Close off the front of a microscope stage's guide and give its carriage an end stop. Measure from the guide bed's middle (x 0), its front face (y 0, forward negative) and the level of the table's underside (z 0).

The bed is 44 wide, from z 23 to 41, with M4 threads at x ±13, z 28. Below it, a block 18 high and 13 deep lies behind the same plane, with M4 threads at x ±13, z 8; this plate must carry it. A fabric bellows, 44 wide, is bonded on from z 41.5 upward; it reaches z 66, and a flap of its own closes what stands above the plate. The carriage must stop 19 behind the front face, against a 4 mm steel dowel 24 long at x 6, z 58.

At worst the carriage pushes on that dowel with 130 N. The operator's hands pass the front face. One per instrument, 60 a year.

The dowel pushes the plate forward, off the bed, 30 above the upper screws. That makes 130 × 30 = 3,900 N mm. With the two counterbores taken out, 28 of the width is left; at 7 thick that is 229 mm³ and 17 MPa, little for 6061-T6.

The 7 also gives the dowel a blind press hole 5 deep, so 19 stand out and the front stays closed. The four M4 heads are sunk 4.2 and lie flush, clear of hands and cloths, with 2.8 left under them.

The plate is 44 wide like the bed and 62 high, from the block's lower edge to well up the bellows, which gives the fabric a face to bond to. Its corners are R4. It is a simple milled plate, anodised. Its front edges and the rims of the counterbores have a 0.3 chamfer; left square, they would be sharp where hands pass.

The part in build123d (millimetres):

```python
"""Y end plate."""

import math
from build123d import *

RIGHT = (1, 0, 0)
BACK = (0, 1, 0)
FRONT = (0, -1, 0)
UP = (0, 0, 1)
CUT = Mode.SUBTRACT
SIDES = (-1, 1)
EDGE_BREAK = 0.3  # the edges that hands pass are chamfered so much
TIGHT = 0.02  # a reamed hole under a ground pin or ring
DOWEL_D = 4
DOWEL_OUT = 5
DOWEL_PRESS = DOWEL_D - TIGHT
METRIC = {3: (0.5, 2.5, 3.4, 6.5, 5.5, 2.5), 4: (0.7, 3.3, 4.5, 8, 7, 3), 5: (0.8, 4.2, 5.5, 10, 8.5, 4), 6: (1, 5, 6.6, 11, 10, 5), 8: (1.25, 6.8, 9, 15, 13, 6)}
TABLE_Z = 206
BED_HALF = 22
Y_RAIL_X = 6
Y_STOP_Z = 264
END_PLATE_T, END_PLATE_TOP, END_SCREW_X, END_SCREW_Z = 7, 268, 13, (214, 234)


def facing(at, way, along=None):
    """The place at a point whose z looks that way."""
    return Plane(origin=at, x_dir=along, z_dir=way).location


def work_plane(axis, at):
    """Across an axis; its two coordinates are the other two, in the order x, y, z."""
    return {"x": Plane.YZ.offset(at), "y": Plane.XZ.offset(-at), "z": Plane.XY.offset(at)}[axis]


def outline(points, plane):
    """A closed sketch through (u, v) or (u, v, corner radius)."""
    with BuildSketch(plane) as sketch:
        Polygon(*[p[:2] for p in points], align=None)
        for p in points:
            if len(p) > 2 and p[2]:
                fillet(sketch.vertices().sort_by_distance(p[:2])[0], p[2])
    return sketch.sketch


def prism(axis, points, start, end, mode=Mode.ADD):
    extrude(outline(points, work_plane(axis, start)), end - start, dir={"x": RIGHT, "y": BACK, "z": UP}[axis], mode=mode)


def rect(u0, u1, v0, v1, r=0):
    return [(u0, v0, r), (u1, v0, r), (u1, v1, r), (u0, v1, r)]


def bored(d, depth, points, way=UP, lead=0, pointed=False):
    """Holes into a face that looks that way, with a lead-in chamfer or a drill's point."""
    under = (Align.CENTER, Align.CENTER, Align.MAX)
    with Locations(*[facing(p, way) for p in points]):
        Cylinder(d / 2, depth, align=under, mode=CUT)
        if lead:
            Cone(d / 2, d / 2 + lead, lead, align=under, mode=CUT)
        if pointed:
            with Locations((0, 0, -depth)):
                Cone(0, d / 2, d / 2 / math.tan(math.radians(70)), align=under, mode=CUT)


def cleared(size, depth, points, way=UP, sunk=0):
    """Clearance holes, counterbored for a cap screw if sunk."""
    bored(METRIC[size][2], depth, points, way)
    if sunk:
        bored(METRIC[size][3], sunk, points, way)


with BuildPart() as plate:
    prism("y", rect(-BED_HALF, BED_HALF, 0, END_PLATE_TOP - TABLE_Z, 4), -END_PLATE_T, 0)
    cleared(4, END_PLATE_T, [(s * END_SCREW_X, -END_PLATE_T, z - TABLE_Z) for s in SIDES for z in END_SCREW_Z], FRONT, 4.2)
    bored(DOWEL_PRESS, DOWEL_OUT, [(Y_RAIL_X, 0, Y_STOP_Z - TABLE_Z)], BACK, lead=0.3, pointed=True)  # for the front end stop
    chamfer(plate.faces().sort_by(Axis.Y)[0].edges(), EDGE_BREAK)  # the front face's outline and the counterbores' rims

result = plate.part
```
